- Holds a solenoid coil on its tube. A fitter takes it off by hand to change the coil.
- Datum: the coil's rear face, flat steel from 31.3 to 57 mm across.
- The tube stands out of it: 31 mm across to 2.6 mm, then 30 mm, with an M30 x 1.5 thread from 14 to 24.5, where it ends.
- A 6 mm emergency pin in the tube's end must stay within reach of a blunt tool, yet be guarded from knocks.
- An O-ring, 30.5 x 1.5, lies in the corner between tube and coil and must keep out water.
- Tightened to about 5 Nm; the coil gets hot and vibrates.
- Valves stand at 80 mm pitch, so fingers have to fit between.
- 20,000 a year.

Hand grip and a watertight corner shape this nut. It is 44.5 mm across, which leaves 35 mm to the next one for fingers. Twelve flutes, 2.3 mm deep, give the grip.

Five Nm clamps with about 5 / (0.2 × 0.03) = 830 N. Over 9 mm of engaged thread that is some 2 MPa of shear, easy for glass-filled PA6, which neither rusts nor needs machining. The thread starts at 14.5 mm, behind a plain bore that clears the tube.

At the mouth a 45° seat, 35.2 mm wide, wedges the O-ring against tube and coil at once. The nut is 27 mm long, so it stands 2.5 mm past the tube and guards the pin; a 24 mm hole lets the tool in. Its lip stays 0.9 mm off the tube's end, so the nut always tightens on the coil. A pocket under each rib, 14 mm deep, evens out the walls.

The part in FreeCAD (millimetres):

```python
"""Coil nut."""

import FreeCAD as App
import Part
from FreeCAD import Vector
from math import radians, tan

TUBE_D = 31
EDGE = 0.5
END_THREAD = 30
NUT_L, NUT_D, NUT_COLLAR_D, NUT_STEP_D, NUT_TIP_D, NUT_HOLE = 27, 44.5, 42, 39, 37.5, 24
NUT_COLLAR, NUT_RIBS, NUT_CONE, NUT_STEP, NUT_LIP = 5.5, 16, 20.5, 22.5, 1.6
FLUTES, FLUTE_R, FLUTE_DEEP, NUT_BAND = 12, 4.2, 2.6, 1.5
NUT_BORE, NUT_PLAIN, NUT_SEAT_D = 31.6, 14.5, 35.2  # a 45 degree seat wedges the O-ring against tube and coil
CORING, CORING_R, CORING_DEEP = (4.4, 1.6), 19.2, 14  # a pocket under each rib
DRAFT = 0.5


def rod(d, z0, z1):
    """A cylinder on the z axis."""
    return Part.makeCylinder(d / 2, z1 - z0, Vector(0, 0, z0))


def drafted(d, z0, z1, draft=DRAFT):
    """The same, narrowing from z0 toward z1."""
    h = abs(z1 - z0)
    return Part.makeCone(d / 2, d / 2 - h * tan(radians(draft)), h, Vector(0, 0, z0), Vector(0, 0, z1 - z0))


def polar(shape, start_angle=0):
    """Copies of a shape around the z axis, one per flute."""
    return [shape.rotated(Vector(0, 0, 0), Vector(0, 0, 1), start_angle + i * 360 / FLUTES) for i in range(FLUTES)]


def slot(inset, z):
    """The outline of a rib pocket at height z, drawn in by inset."""
    r = CORING[1] / 2 - inset
    c = (CORING[0] - CORING[1]) / 2
    x = CORING_R
    a, b = Vector(x + r, -c, z), Vector(x + r, c, z)
    d, e = Vector(x - r, c, z), Vector(x - r, -c, z)
    return Part.Wire([
        Part.LineSegment(a, b).toShape(),
        Part.Arc(b, Vector(x, c + r, z), d).toShape(),
        Part.LineSegment(d, e).toShape(),
        Part.Arc(e, Vector(x, -c - r, z), a).toShape(),
    ])


def rib_pockets():
    pocket = Part.makeLoft([slot(0, 0), slot(CORING_DEEP * tan(radians(DRAFT)), CORING_DEEP)], True, True)
    return polar(pocket)


nut = drafted(NUT_D, NUT_COLLAR, NUT_RIBS, draft=1)
nut = nut.fuse(Part.makeCone(NUT_D / 2 - (NUT_RIBS - NUT_COLLAR) * tan(radians(1)), NUT_STEP_D / 2,
                             NUT_CONE - NUT_RIBS, Vector(0, 0, NUT_RIBS)))
flute = drafted(2 * FLUTE_R, NUT_CONE, NUT_COLLAR + NUT_BAND, draft=1)
flute = flute.translated(Vector(NUT_D / 2 - FLUTE_DEEP + FLUTE_R, 0, 0))
nut = nut.cut(polar(flute, start_angle=180 / FLUTES))
for d, z0, z1 in (NUT_COLLAR_D, NUT_COLLAR, 0), (NUT_STEP_D, NUT_CONE, NUT_STEP), (NUT_TIP_D, NUT_STEP, NUT_L):
    nut = nut.fuse(drafted(d, z0, z1, draft=1))
nut = nut.removeSplitter()
nut = nut.makeFillet(EDGE, [max(nut.Edges, key=lambda e: e.CenterOfMass.z)])
nut = nut.cut(drafted(NUT_SEAT_D, 0, (NUT_SEAT_D - TUBE_D) / 2, draft=45))
nut = nut.cut(drafted(NUT_BORE, 0, NUT_PLAIN, draft=1))
nut = nut.cut(rod(END_THREAD, 0, NUT_L - NUT_LIP))
nut = nut.cut(rod(NUT_HOLE, 0, NUT_L))
nut = nut.cut(rib_pockets())

result = nut.removeSplitter()
Part.show(result)
```
